A linear motor's magnet track runs along a granite bridge and leans 20° forward. Two of these brackets, end to end, carry it on the upright stone wall; 24 a year.

Measure x from the bracket's left end, depth forward from the wall, height from the bridge's underside.

- Track: 705 long, 50 high, 22 thick, 4.4 kg. Its lower rear edge is 36.2 from the wall at height 135.8. M4 screws, 60 apart from x = 11 to 311, pass through it 5 above its lower edge and reach 8 beyond its back.
- Wall: M6 threaded inserts at x = 101 and 281, heights 119 and 162.
- Earth: behind the left bracket an M6 stud comes through the stone at x = 27, height 145.
- Room: heights 105 to 180, and no more than 28 in front of the track's back, where the carriage passes. Each bracket has 360 of length.

The motor pushes with up to 200 N along the track. The track goes on last.

Between an upright wall and a track that leans 20° there has to be a wedge. I mill it from 6061 aluminium, 360 long and 64 high, with the slanted seat cut in one piece so that no joint sets the angle.

The seat supports the lower 41 mm of the track's back. At its foot a ledge projects 19 mm, and it bears most of the track's weight while the screws go in. The ledge is divided into six feet, each 22 wide and centred on one M4 thread, 10 deep.

The 38 mm pockets between the feet are open to the front. Two of them give access to the lower wall screws; the upper ones sit in counterbores through the slanted face. All four heads bear on 25 mm of metal and lie clear of the track, which is why it can go on last.

Each bracket takes about half of the 200 N, or 25 N per M6, so load sets no size here. An M6 thread in the back receives the earth stud.

The part in CadQuery (millimetres):

```python
"""Track bracket. A wedge on the bridge's wall. x runs from its left end, z up from the bridge's underside; y runs back, and the wall lies at y = 85."""

import math
import cadquery as cq

RIGHT = cq.Vector(1, 0, 0)
PITCH = {2: 0.4, 3: 0.5, 4: 0.7, 5: 0.8, 6: 1, 8: 1.25, 10: 1.5, 12: 1.75, 20: 2.5}
CLEAR = {2: 2.4, 3: 3.4, 4: 4.5, 5: 5.5, 6: 6.6, 8: 9, 10: 11, 12: 13.5}
COUNTERBORE = {2: 4.4, 3: 6, 4: 8, 5: 9.5, 6: 11, 8: 14, 10: 18, 12: 20}
SLOPE_Z, SLOPE_ANGLE = 68, 20
LOWER_WALL = 85
EARTH_BAR_X = -300
TRACK_EARTH = (EARTH_BAR_X, 145)
X_TRACK_S = 69
X_TRACK_N = 47
X_SCREW_PITCH = 60
X_SCREW_N = 5
X_BRACKET_L, X_BRACKET_START, X_BRACKET_FOOT, X_BRACKET_SEAT = 360, -327, 22, 60
X_BRACKET_SCREWS = [(x, z) for x in (101, 281) for z in (119, 162)]
TRACK_EARTH_THREAD = (TRACK_EARTH[0] - X_BRACKET_START, LOWER_WALL, TRACK_EARTH[1])
SLOPE_WAY = cq.Vector(0, math.cos(math.radians(SLOPE_ANGLE)), math.sin(math.radians(SLOPE_ANGLE)))
SLOPE_UP = RIGHT.cross(SLOPE_WAY)


def slope(x, s, n):
    """A point in the track's leaning axes: s runs back, square to the track's back, and n up along it."""
    return cq.Vector(x, 0, SLOPE_Z) + SLOPE_WAY * s + SLOPE_UP * n


def slope_yz(s, n):
    return slope(0, s, n).toTuple()[1:]


def holes(points, d, depth):
    return points.circle(d / 2).extrude(depth)


def tapped(points, m, depth):
    """Blind threads; the core hole runs three pitches deeper."""
    core = holes(points, round(m - PITCH[m], 1), depth + 3 * PITCH[m])
    return holes(points, m, depth).union(core)


def counterbored(points, m, seat, depth):
    return holes(points, COUNTERBORE[m], seat).union(holes(points, CLEAR[m], depth))


ledge_s, under_n = X_TRACK_S - 19, X_TRACK_N - 20
front = [slope_yz(s, n) for s, n in ((ledge_s, under_n), (ledge_s, X_TRACK_N), (X_TRACK_S, X_TRACK_N), (X_TRACK_S, X_TRACK_N + 41))]
feet = range(0, X_BRACKET_L, X_SCREW_PITCH)

bracket = (
    cq.Workplane("YZ")
    .polyline([*front, (LOWER_WALL, front[-1][1]), (LOWER_WALL, front[0][1])])
    .close()
    .extrude(X_BRACKET_L)
)
for x in feet:
    width = X_SCREW_PITCH - X_BRACKET_FOOT + 5 * (x == feet[-1])
    pocket = (
        cq.Workplane("XY")
        .box(width, X_BRACKET_SEAT, 40, centered=False)
        .edges("|Y")
        .fillet(3.5)
        .translate((x + X_BRACKET_FOOT, 0, 100))
    )
    bracket = bracket.cut(pocket)

wall_screws = cq.Workplane("ZX").pushPoints([(z, x) for x, z in X_BRACKET_SCREWS])
bracket = bracket.cut(counterbored(wall_screws, 6, X_BRACKET_SEAT, LOWER_WALL))

track_face = cq.Plane(origin=slope(0, X_TRACK_S, X_TRACK_N + X_SCREW_N), xDir=RIGHT, normal=SLOPE_WAY)
track_screws = cq.Workplane(track_face).pushPoints([(x + X_BRACKET_FOOT / 2, 0) for x in feet])
bracket = bracket.cut(tapped(track_screws, 4, 10))

earth_screw = cq.Workplane("XZ", origin=TRACK_EARTH_THREAD)
bracket = bracket.cut(tapped(earth_screw, 6, 14))

result = bracket
```
